- Job: leads air from a row of five fans up to a narrow grille in a vehicle's deck, and carries the radiator below.
- Datum: underside of the deck, at the grille's centre; x along the grille, y toward the vehicle's middle, in mm.
- Deck opening 520 × 38. The grille plate, 2.3 thick, lies between deck and duct; M5 screws pass both at x ±276.
- Fans 80 square, in a row 400 long centred at y 20. Their top may lie at most 40 below the deck.
- The radiator's ears have 4.5 holes at x ±242, y −8 and 48, level with the fans' top. Radiator, fans and coolant weigh about 3 kg; jolts reach 2.4 g.
- Warm air near 75 °C, with rain falling through the grille.
- 50 a year.

The air has to change from 392 × 70 mm to 520 × 38 mm and shift sideways by 20 mm, all within a height of 30 mm. Folded sheet would need many seams for that, and a mould doesn't pay at 50 a year. I print it in PA12, which stands warm air and water.

The funnel's end walls spread so flatly that a wall drawn 9 mm wide is only about 3 mm thick square to its face. The side walls are drawn 3 and 6 mm wide for the same reason, so the duct is about 3 mm thick all round.

The upper flange, 3 mm thick, goes under the grille, and the deck's two grille screws clamp both. The lower flange is 5 mm. Four bosses, 11 mm in diameter and 17 mm high, take thread-forming screws from below. The hung load is 3 × 9.81 × 2.4 = 71 N, or 18 N per screw, so plastic threads are enough.

The model, in CadQuery:

```python
"""Fan duct. It leads the air of the row of fans up to the grille."""

import cadquery as cq

SKIN = 2.28
GRILLE_L = 520
GRILLE_W = 38
FAN = 80
FANS = 5
FAN_SHIFT = 20
DUCT_H = 30
GRILLE_SCREW = 276
RADIATOR_EAR = (242, 28)

FAN_Z, CORE_HALF = -SKIN - DUCT_H, FANS * FAN / 2


def funnel(end, steep, flat):
    return (
        cq.Workplane("XY", origin=(0, FAN_SHIFT + (flat - steep) / 2, FAN_Z + 5))
        .rect(2 * (CORE_HALF - 4 + end), FAN - 10 + steep + flat)
        .workplane(offset=DUCT_H - 8)
        .center(0, -FAN_SHIFT)
        .rect(GRILLE_L + 2 * end, GRILLE_W + steep + flat)
        .loft(ruled=True)
    )


grille_plane = cq.Workplane("XY", origin=(0, 0, -SKIN - 3))
fan_plane = cq.Workplane("XY", origin=(0, FAN_SHIFT, FAN_Z))

grille_flange = grille_plane.rect(2 * (GRILLE_SCREW + 11), GRILLE_W + 20).extrude(3)
fan_flange = fan_plane.rect(2 * (RADIATOR_EAR[0] + 10), FAN + 2).extrude(5)
bosses = (
    fan_plane.rarray(2 * RADIATOR_EAR[0], 2 * RADIATOR_EAR[1], 2, 2)
    .circle(11 / 2)
    .extrude(17)
)

grille_opening = grille_plane.rect(GRILLE_L, GRILLE_W).extrude(SKIN + 3)
fan_opening = fan_plane.rect(2 * (CORE_HALF - 4), FAN - 10).extrude(5)
grille_screws = (
    grille_plane.pushPoints([(-GRILLE_SCREW, 0), (GRILLE_SCREW, 0)])
    .circle(5.5 / 2)
    .extrude(6)
)
radiator_screws = (
    fan_plane.rarray(2 * RADIATOR_EAR[0], 2 * RADIATOR_EAR[1], 2, 2)
    .circle(3.3 / 2)
    .extrude(15)
)

duct = (
    grille_flange
    .union(funnel(9, 3, 6))
    .union(fan_flange)
    .union(bosses)
    .cut(funnel(0, 0, 0))
    .cut(grille_opening)
    .cut(fan_opening)
    .cut(grille_screws)
    .cut(radiator_screws)
)

result = duct
```
